On a toy rover that spins on the spot, the driver needs to see which end is the front. This strip does that job. It lies on the round nose of a polypropylene guard with a 0.7 mm wall.

Take the guard's vertical axis as datum, x across, z up from the floor. The wall's outside radius is 40.4 mm at z 35 and 40.1 mm at z 50. It has three 1.4 mm holes, all running straight fore and aft, at x −26, 0 and 26, z 41.6. Three slits, 1 mm high, must stay open: x −11.5 to 11.5 at z 43.5, and one each side from x 15.3, z 43.6 to x 30, z 44.1.

Free wall runs from z 38.5 to 53 and to x ±36. The tyres stand 42 mm ahead of the axis and must touch a wall before the strip does. It must stay on through falls of 2.5 m. We build 100,000 rovers a year.

A moulded strip in orange polypropylene shows the front and can be fixed without screws. Three 1.3 mm pegs pass through the guard's holes and are heat-staked inside to heads 2.4 mm across and 0.55 mm high.

The strip is 0.75 mm thick and follows the wall's taper. That puts its face about 41 mm from the axis, 1 mm behind the tyres. Pegs and slits all run fore and aft, so the mould opens in that one direction without slides. The program draws the strip as staked, with its heads formed. It is moulded with plain 1.3 mm pegs instead, which stand 2 mm out of the wall's inside, measured square to the wall: 0.55 × (2.4 / 1.3)² = 1.9 mm fills the head, and 0.1 mm the play in the hole. In the program, pegged_strip(2) gives the shape for the mould.

At the middle the strip is 4 mm high, from z 40.7 to 44.7. This leaves 0.7 mm above the slit, its thinnest place. The lower edge dips at the cheeks and then sweeps up to tips at x ±35, which end in a 0.7 mm land rather than a feather edge.

CAD program (CadQuery, mm):

```python
"""Nose strip, drawn as fitted: its three pegs are heat-staked inside the cage, which is the guard.

x and z are the brief's. The guard's axis stands at y = -31.5, and the nose points to -y.
"""

from math import atan2, degrees, radians, sqrt, tan
import cadquery as cq

DRAFT = 0.6
ROTOR_Y = 31.5  # the tyres stand 1 mm ahead of nose and tail, and so meet a wall first
CAGE_R = 40
CAGE_WALL = 0.7
CREASE_Z = 53
CAGE_DRAFT = 1.2
SLIT_H, MIDDLE_SLIT, SIDE_SLIT = 1, ((-11.5, 43.5), (11.5, 43.5)), ((15.3, 43.6), (30, 44.1))  # x and height of each end
STRIP_T, STRIP_TOP, STRIP_FOOT, STRIP_TIP, TIP_LAND = 0.75, 44.7, 40.7, (35, 45.6), 0.7
STRIP_CHEEK = [(21, STRIP_FOOT), (28.5, 39.4), (32.7, 41.4)]  # the lower edge dips before it sweeps up to the tip
STRIP_PEGS, STRIP_PEG_Z, STRIP_PEG_D, STAKE_D, STAKE_H = (-26, 0, 26), 41.6, 1.3, 2.4, 0.55


def lean(height, angle=DRAFT):
    return height * tan(radians(angle))


def turned(points):
    """A solid of revolution about z from (radius, height) corners."""
    return cq.Workplane("XZ").polyline(points).close().revolve(360, (0, 0, 0), (0, 1, 0))


def band_r(z):
    return CAGE_R + lean(CREASE_Z - z, CAGE_DRAFT)


def mirrored(points):
    return [(-x, z) for x, z in reversed(points)]


def nose_slits():
    """Three slits through the strip and the band behind it."""
    outline = cq.Sketch()
    for (x0, z0), (x1, z1) in (MIDDLE_SLIT, SIDE_SLIT, mirrored(SIDE_SLIT)):
        outline = (
            outline.push([((x0 + x1) / 2, (z0 + z1) / 2)])
            .rect(x1 - x0, SLIT_H, angle=degrees(atan2(z1 - z0, x1 - x0)))
            .reset()
        )
    outline = outline.vertices().fillet(0.3).reset()
    return cq.Workplane("XZ", origin=(0, -ROTOR_Y, 0)).placeSketch(outline).extrude(CAGE_R + 5)


def nose_skin(inner, outer):
    """A skin round the guard's axis, between two distances from the band's outside."""
    return turned(
        [(band_r(35) + inner, 35), (band_r(35) + outer, 35), (band_r(50) + outer, 50), (band_r(50) + inner, 50)]
    ).translate((0, -ROTOR_Y, 0))


def strip_pegs(d, inner, outer):
    return (
        cq.Workplane("XZ", origin=(0, -ROTOR_Y, 0))
        .pushPoints([(x, STRIP_PEG_Z) for x in STRIP_PEGS])
        .circle(d / 2)
        .extrude(CAGE_R + 5)
        .intersect(nose_skin(inner, outer))
    )


def pegged_strip(proud):
    """The strip with pegs that stand so far out of the cage's inside."""
    under_tip = (STRIP_TIP[0], STRIP_TIP[1] - TIP_LAND)
    rise = STRIP_TIP[1] - STRIP_TOP
    top_r = (STRIP_TIP[0] ** 2 + rise**2) / (2 * rise)  # the top edge is level at the middle
    mid_x = STRIP_TIP[0] / 2
    top_mid = (mid_x, STRIP_TOP + top_r - sqrt(top_r**2 - mid_x**2))
    return (
        cq.Workplane("XZ", origin=(0, -ROTOR_Y, 0))
        .moveTo(0, STRIP_TOP)
        .lineTo(0, STRIP_FOOT)
        .lineTo(*STRIP_CHEEK[0])
        .spline([*STRIP_CHEEK[1:], under_tip], tangents=[(1, 0), (1, 2)], includeCurrent=True)
        .lineTo(*STRIP_TIP)
        .threePointArc(top_mid, (0, STRIP_TOP))
        .close()
        .extrude(CAGE_R + 5)
        .mirror("YZ", union=True)
        .intersect(nose_skin(0, STRIP_T))
        .cut(nose_slits())
        .union(strip_pegs(STRIP_PEG_D, -CAGE_WALL - proud, STRIP_T / 2))
    )


result = pegged_strip(STAKE_H / 2).union(strip_pegs(STAKE_D, -CAGE_WALL - STAKE_H, -CAGE_WALL))
```
